A robot's welded pedestal has four legs under a flat top. Each leg needs a stiffener in both directions in which the top runs on to the next leg.

- Leg: square steel tube, 120 mm wide, 6 mm wall, corners of 12 mm radius.
- Top: 20 mm steel plate, square to the leg, resting on its end.
- The stiffener stands in the corner between the leg's face and the plate's underside. Its middle plane lies 20 mm in from the leg's outer side.
- Load: 2.2 kN m of bending at the corner, either way, when the arm hits its turning stop.
- Room: 250 mm along the plate and 250 mm down the leg.
- It is painted with the pedestal, indoors.
- 2,400 a year.

The corner has to pass 2.2 kN m between a tube and a plate, both of weldable steel. A flat plate of S235, laser-cut and welded along both edges, does this without bending or machining.

I make both legs 170 mm long, so it fits in either way round. The plate is 8 mm thick. Across the corner it is 127 mm deep, which gives a section modulus of 8 x 127² / 6 = 21,500 mm³. Even if it carried the whole moment alone, the stress would be about 100 MPa, against 235.

The two toes end in 10 mm flats instead of points. A sharp tip would burn away under the weld.

The model, in FreeCAD:

```python
"""Top gusset."""

import FreeCAD as App
import Part
from FreeCAD import Vector

GUSSET_THICK = 8
TOP_GUSSET = (170, 170)
GUSSET_TOE = 10


def gusset(along, up):
    points = [(0, 0), (along, 0), (along, GUSSET_TOE), (GUSSET_TOE, up), (0, up)]
    outline = Part.makePolygon([Vector(x, y, 0) for x, y in points + points[:1]])
    return Part.Face(outline).extrude(Vector(0, 0, GUSSET_THICK))


result = gusset(*TOP_GUSSET)
Part.show(result)
```
